A lid for the rear end of a hydraulic motor's valve housing, 3,000 a year. It keeps case oil in and mud out.

- The housing ends in a flat face of radius 98 mm. Ten flutes, about 24 mm in radius, cut into its edge down to radius 86, at 18° and every 36° from there.
- In the face are a 60 mm central opening and a screw recess that reaches radius 50.5. An O-ring groove, 109 to 116 mm in diameter, surrounds both.
- Four M16 tapped holes lie on a 170 mm circle, at 72°, 108°, 216° and 324°, with 28 mm of thread.
- Oil pressure up to 10 bar acts inside the O-ring.
- Lid and screw heads together may rise 45 mm.
- Outdoors, with jets of water and the odd knock.

10 bar on a 116 mm circle pushes with 10.6 kN, or about 2.6 kN a screw. That is little for M16, so the lid needs stiffness over the O-ring more than strength. Grey iron GJL-300 gives that cheaply. It is sand cast with a flat parting, faced on both sides and drilled.

A hub 130 mm across and 20 mm high covers the whole O-ring and keeps the sealing face flat. Raised arms of the same height run from it to the screws, so each screw pulls on the hub directly and not on a thin plate. Between the arms the plate is only 7.5 mm thick.

The outline follows the housing's flutes and stands about 1 mm proud of them. The sides have 2° of draft, and the inner corners are rounded for the mould.

The screw holes are 17 mm. A shallow dimple, 2 mm deep, lies in the middle of the hub.

CAD program (FreeCAD, mm):

```python
"""End cover."""

import FreeCAD as App
import Part
from FreeCAD import Vector
import math

EDGE = 1
DRAFT = 2
SCREW_HOLE = 17
PILOT_R = 162.5
TOWER_R = 98
FLUTES = 10
FLUTE_R = 24
FLUTE_ROOT = 86
FLUTE_BLEND = 14
END_PLATE_T, END_H, END_HUB_R, END_BOSS_R, END_BLEND, END_LIP = 7.5, 20, 65, 13.5, 15, 1
END_DIMPLE_R, END_DIMPLE_DEPTH, END_FILLET, END_STOCK = 38, 2, 3, 2
END_CIRCLE, END_ANGLES = 170, (72, 108, 216, 324)


def polar(r, angle):
    return r * math.cos(math.radians(angle)), r * math.sin(math.radians(angle))


BOLT_XY = [polar(END_CIRCLE / 2, a) for a in END_ANGLES]


def outline(arcs, z, inset=0):
    """A closed wire through tangent arcs (centre, radius, start, end), with lines across the gaps.

    Arcs that run clockwise are hollows, so they grow as the outline moves in."""
    edges, last = [], None
    for (x, y), radius, start, end in arcs:
        r = radius - inset if end > start else radius + inset
        points = []
        for angle in (start, (start + end) / 2, end):
            dx, dy = polar(r, angle)
            points.append(Vector(x + dx, y + dy, z))
        if last is not None and (points[0] - last).Length > 1e-6:
            edges.append(Part.LineSegment(last, points[0]).toShape())
        edges.append(Part.Arc(*points).toShape())
        last = points[-1]
    return Part.Wire(edges)


def drafted(arcs, height):
    """A solid that rises from the bottom of the stock and narrows by the draft."""
    inset = height * math.tan(math.radians(DRAFT))
    bottom = outline(arcs, -END_STOCK)
    top = outline(arcs, height - END_STOCK, inset)
    return Part.makeLoft([bottom, top], True, True)


def hub_arcs():
    """The round hub, a wide arm to the two upper screws and a slim arm to each lower one."""
    blend_at = END_HUB_R + END_BLEND
    wide = math.degrees(math.asin((BOLT_XY[0][0] + END_BOSS_R + END_BLEND) / blend_at))
    slim = math.degrees(math.asin((END_BOSS_R + END_BLEND) / blend_at))
    arms = [(90, wide, BOLT_XY[:2])]
    arms += [(a, slim, [xy]) for a, xy in zip(END_ANGLES[2:], BOLT_XY[2:])]

    arcs = []
    start = END_ANGLES[-1] + slim - 360
    for a, spread, tips in arms:
        arcs.append(((0, 0), END_HUB_R, start, a - spread))
        arcs.append((polar(blend_at, a - spread), END_BLEND, a - spread + 180, a + 90))
        step = 180 / len(tips)
        for i, xy in enumerate(tips):
            arcs.append((xy, END_BOSS_R, a - 90 + i * step, a - 90 + (i + 1) * step))
        arcs.append((polar(blend_at, a + spread), END_BLEND, a + 270, a + spread + 180))
        start = a + spread
    return arcs


def rim_arcs():
    """The housing's fluted outline, with the lid's lip round it."""
    rim_r = TOWER_R + END_LIP
    flute_at = FLUTE_ROOT + END_LIP + FLUTE_R
    blend_at = rim_r - FLUTE_BLEND
    reach = FLUTE_R + FLUTE_BLEND
    spread = math.degrees(math.acos((blend_at**2 + flute_at**2 - reach**2) / (2 * blend_at * flute_at)))
    half = math.degrees(math.acos((flute_at**2 + reach**2 - blend_at**2) / (2 * flute_at * reach)))

    arcs = []
    for i in range(FLUTES):
        a = (i + 0.5) * 360 / FLUTES
        arcs.append((polar(blend_at, a - spread), FLUTE_BLEND, a - spread, a + half))
        arcs.append((polar(flute_at, a), FLUTE_R, a + 180 + half, a + 180 - half))
        arcs.append((polar(blend_at, a + spread), FLUTE_BLEND, a - half, a + spread))
        arcs.append(((0, 0), rim_r, a + spread, a + 360 / FLUTES - spread))
    return arcs


def end_cover_casting():
    """A plate that follows the housing's flutes, with a raised hub and an arm to each screw."""
    plate_t, height = END_STOCK + END_PLATE_T, END_H + 2 * END_STOCK
    hub, rim = hub_arcs(), rim_arcs()

    foot = Part.Face(outline(hub, -END_STOCK, -(END_FILLET + EDGE / 2))).extrude(Vector(0, 0, plate_t))
    casting = drafted(hub, height).fuse(foot).removeSplitter()
    ledge = [f for f in casting.Faces if abs(f.CenterOfMass.z - END_PLATE_T) < 1e-4][0]
    root = min(ledge.Wires, key=lambda w: w.BoundBox.DiagonalLength)
    casting = casting.makeFillet(END_FILLET, root.Edges)
    casting = casting.common(drafted(rim, height))

    plate = drafted(rim, plate_t)
    plate_top = [e for e in plate.Edges if abs(e.CenterOfMass.z - END_PLATE_T) < 1e-4]
    plate = plate.makeFillet(END_FILLET / 2, plate_top)
    casting = casting.fuse(plate).removeSplitter()

    dimple = Part.makeCone(
        END_DIMPLE_R - END_DIMPLE_DEPTH,
        END_DIMPLE_R + END_STOCK,
        END_DIMPLE_DEPTH + END_STOCK,
        Vector(0, 0, END_H - END_DIMPLE_DEPTH),
    )
    return casting.cut(dimple)


cover = end_cover_casting().common(Part.makeCylinder(PILOT_R, END_H))
for x, y in BOLT_XY:
    cover = cover.cut(Part.makeCylinder(SCREW_HOLE / 2, END_H + 2 * END_STOCK, Vector(x, y, -END_STOCK)))

result = cover.removeSplitter()
Part.show(result)
```
